Four of these join a drone's landing legs to the underside of its hub; that makes 4,000 a year.

The datum is the point where the leg's axis meets the hub's flat underside. The leg is a 20 mm tube with a 1.5 mm wall that leans outward 20 degrees from upright. Its top end stops 10 mm down the axis, and a 3.2 mm hole crosses it fore and aft at 34 mm. The hub offers three M4 threads: one 22 mm inward of the datum, and two 3 mm inward and 21 mm to either side.

A hard landing pushes 500 N up the leg. In flight the tank hangs from the legs and pulls each down with up to 140 N. Mist and rinse water get everywhere. Keep it light.

The part turns a sloping tube into a level bolted face. Glass-filled nylon does this in one light moulding that does not corrode against the leg.

It is moulded along the leg's axis, so the socket and its core draw straight although the flange slopes. The tube enters 38 mm and meets a shoulder that takes the 500 N. An M3 bolt through socket and tube takes the 140 N pull. Flat-sided ribs carry its head and nut.

The socket's wall is about 2.7 mm at the mouth. The moulded bore has draft, so it is drilled parallel, to 20.25 mm. That leaves the tube 0.25 mm of play over its 38 mm, so a leg on its own can tilt about 0.4 degrees, or 3 mm at the lower end of its 495 mm tube. The cross tubes, clamped to the legs, hold them steady sideways. Fore and aft the skids do not: their tees are bored with the same play, so front and rear legs can still rock together by up to those 3 mm. The shoulder and the bolt carry their loads all the same.

The flange is 3.5 mm thick and reaches round all three screws. Two gussets run from the socket toward the inner screw, with 10 mm between them, so the screw's 7 mm head fits. The screw holes stand square to the hub and not to the mould's draw, so they are drilled in a jig.

CAD program (CadQuery, mm):

```python
"""Leg socket."""

from math import cos, radians, sin, tan
import cadquery as cq

CLEAR = {3: 3.4, 4: 4.5, 5: 5.5}
LEG_D, LEG_WALL, LEG_SEAT, LEG_SPLAY = 20, 1.5, 20.25, 20
LEG_SOCKET_D, LEG_SOCKET_L, LEG_STOP, LEG_BOLT, LEG_FLANGE = 26, 48, 10, 34, 3.5
LEG_SCREWS, GUSSET_Y = [(-22, 0), (-3, -21), (-3, 21)], 6.5
DOWN = (0, 0, -1)


def spin(profile):
    """Revolves (radius, z) about z."""
    return cq.Workplane("XZ").polyline(profile).close().revolve(360, (0, 0), (0, 1))


def drilled_seat(floor, d, length):
    """A tube's seat, from its floor downward, with the drill's point behind it."""
    point = d / 2 * tan(radians(31))
    return spin([(0, floor + point), (d / 2, floor), (d / 2, floor - length), (0, floor - length)])


LEVEL = cq.Plane(
    origin=(0, 0, 0),
    xDir=(cos(radians(LEG_SPLAY)), 0, -sin(radians(LEG_SPLAY))),
    normal=(sin(radians(LEG_SPLAY)), 0, cos(radians(LEG_SPLAY))),
)  # the hub's underside, seen from a leg
drilled = True

r = LEG_SOCKET_D / 2
corners = [(-35, -13), (3, -31), (19.5, -9), (19.5, 9), (3, 31), (-35, 13)]
top = cq.Face.makeFromWires(cq.Wire.makePolygon([LEVEL.toWorldCoords(p) for p in corners], close=True))
top = top.fillet2D(5, top.Vertices())
flange = cq.Solid.extrudeLinear(top, cq.Vector(0, 0, -LEG_FLANGE / cos(radians(LEG_SPLAY))))

d, length = LEG_SOCKET_D + 1, LEG_SOCKET_L + 8
socket = cq.Solid.makeCone(
    d / 2, d / 2 - length * tan(radians(0.7)), length, cq.Vector(0, 0, 8), cq.Vector(*DOWN)
)
ribs = (
    cq.Workplane(cq.Plane(origin=(0, 0, 4), xDir=(1, 0, 0), normal=DOWN))
    .placeSketch(cq.Sketch().rect(8, 2 * r + 3).vertices().fillet(1.5))
    .extrude(LEG_SOCKET_L + 4, taper=0.6)
)
part = cq.Workplane(obj=flange).union(cq.Workplane(obj=socket)).union(ribs)

for y in (-GUSSET_Y, GUSSET_Y):
    sections = [
        cq.Wire.makePolygon(
            [
                cq.Vector(x, y - half, z),
                cq.Vector(-8, y - half, z),
                cq.Vector(-8, y + half, z),
                cq.Vector(x, y + half, z),
            ],
            close=True,
        )
        for x, half, z in ((-30, 1.5, 10), (-10, 1, -26))
    ]
    part = part.union(cq.Workplane(obj=cq.Solid.makeLoft(sections)))

part = part.cut(cq.Workplane(LEVEL).rect(200, 200).extrude(100))

seat, waist = LEG_SEAT / 2, LEG_D / 2 - LEG_WALL
part = part.cut(
    spin(
        [
            (0, 10),
            (waist + 1, 10),
            (waist + 0.3, -LEG_STOP),
            (seat - 0.6, -LEG_STOP),
            (seat - 0.2, 1 - LEG_SOCKET_L),
            (seat + 0.8, -LEG_SOCKET_L),
            (0, -LEG_SOCKET_L),
        ]
    )
)
if drilled:
    part = part.cut(drilled_seat(-LEG_STOP, LEG_SEAT, LEG_SOCKET_L))
    part = part.cut(
        cq.Workplane("XZ", origin=(0, 0, -LEG_BOLT)).circle(3.2 / 2).extrude(r + 3, both=True)
    )
    part = part.cut(
        cq.Workplane(LEVEL)
        .workplane(offset=1)
        .pushPoints(LEG_SCREWS)
        .circle(CLEAR[4] / 2)
        .extrude(-(LEG_FLANGE + 1.1))
    )

result = part
```
